Five standard servos in a foam and plywood aeroplane need a screwed seat that foam can't give. One plate must suit them all; 150 a year.

Datum is the middle of the servo case, at its lugs' underside. The case is 40 x 20 mm and goes 27 mm down through the plate. The lugs are 2.5 mm thick, with holes on 48 x 10 mm for 2.2 x 9.5 mm tapping screws. A cable grommet, 4 mm wide, sticks out 2.5 mm from the middle of one end of the case and has to pass too.

Three plates are glued over 58 x 22 mm windows in foam, one of them from behind. Two stand on a long edge on a hatch, and there the servo's centreline must be 15 mm up. At stall the rod pulls up to 65 N, 22.5 mm above the lugs, along or across the plate. Servos get changed in the field.

Because the foam can't hold a screw, the plate has to supply both thread and glue area. It is printed in PETG with the servo's face on the bed, so the lugs sit on the flattest side.

The plate is 68 x 30 x 4 mm. It overlaps the window by 5 mm at the ends and 4 mm at the sides for glue. Half its width is the 15 mm that the hatch asks for.

A 9.5 mm screw leaves 7 mm below the lug, more than the plate's thickness. So a 3 mm boss behind each end makes the 1.9 mm pilot holes 7 mm deep. The bosses fit within 55 x 15 mm and drop into the foam's window; where the plate is glued from behind, the servo's lugs do so instead. At stall the worst screw sees about 65 x 22.5 / (2 x 10) = 73 N.

The opening has 0.3 mm round the case. A notch, 4.6 mm wide and reaching 4 mm past the case's end, lets the grommet through, so the servo comes out without cutting its cable.

CAD program (build123d, mm):

```python
"""Servo plate. The servo's lugs lie on z = 0; two bosses behind lengthen the threads of its screws."""

from build123d import *

RIGHT, LEFT = -1, 1
SIDES = (RIGHT, LEFT)
CUT = Mode.SUBTRACT
SERVO = (40, 20)
SERVO_HOLES = (48, 10)
SERVO_PLATE = (68, 30, 4)
SERVO_BOSS = (55, 15, 3)
SERVO_PILOT = 1.9
SERVO_NOTCH = (4, 4.6)


def rect(x0, x1, y0, y1, r=0, mode=Mode.ADD):
    with Locations(((x0 + x1) / 2, (y0 + y1) / 2)):
        if r:
            RectangleRounded(abs(x1 - x0), abs(y1 - y0), r, mode=mode)
        else:
            Rectangle(abs(x1 - x0), abs(y1 - y0), mode=mode)


def discs(d, at, mode=CUT):
    with Locations(*at):
        Circle(d / 2, mode=mode)


def grid(x, y, wide, long):
    return [(x + i * wide / 2, y + j * long / 2) for j in SIDES for i in SIDES]


with BuildPart() as frame_plate:
    with BuildSketch():
        RectangleRounded(*SERVO_PLATE[:2], 2)
    extrude(amount=-SERVO_PLATE[2])
    with BuildSketch(Plane.XY.offset(-SERVO_PLATE[2])):
        RectangleRounded(*SERVO_BOSS[:2], 2)
    extrude(amount=-SERVO_BOSS[2])
    with BuildSketch():
        Rectangle(SERVO[0] + 0.6, SERVO[1] + 0.6)
        rect(-SERVO[0] / 2 - SERVO_NOTCH[0], 0, -SERVO_NOTCH[1] / 2, SERVO_NOTCH[1] / 2, 1)
        discs(SERVO_PILOT, grid(0, 0, *SERVO_HOLES), Mode.ADD)
    extrude(amount=-SERVO_PLATE[2] - SERVO_BOSS[2], mode=CUT)

result = frame_plate.part
```
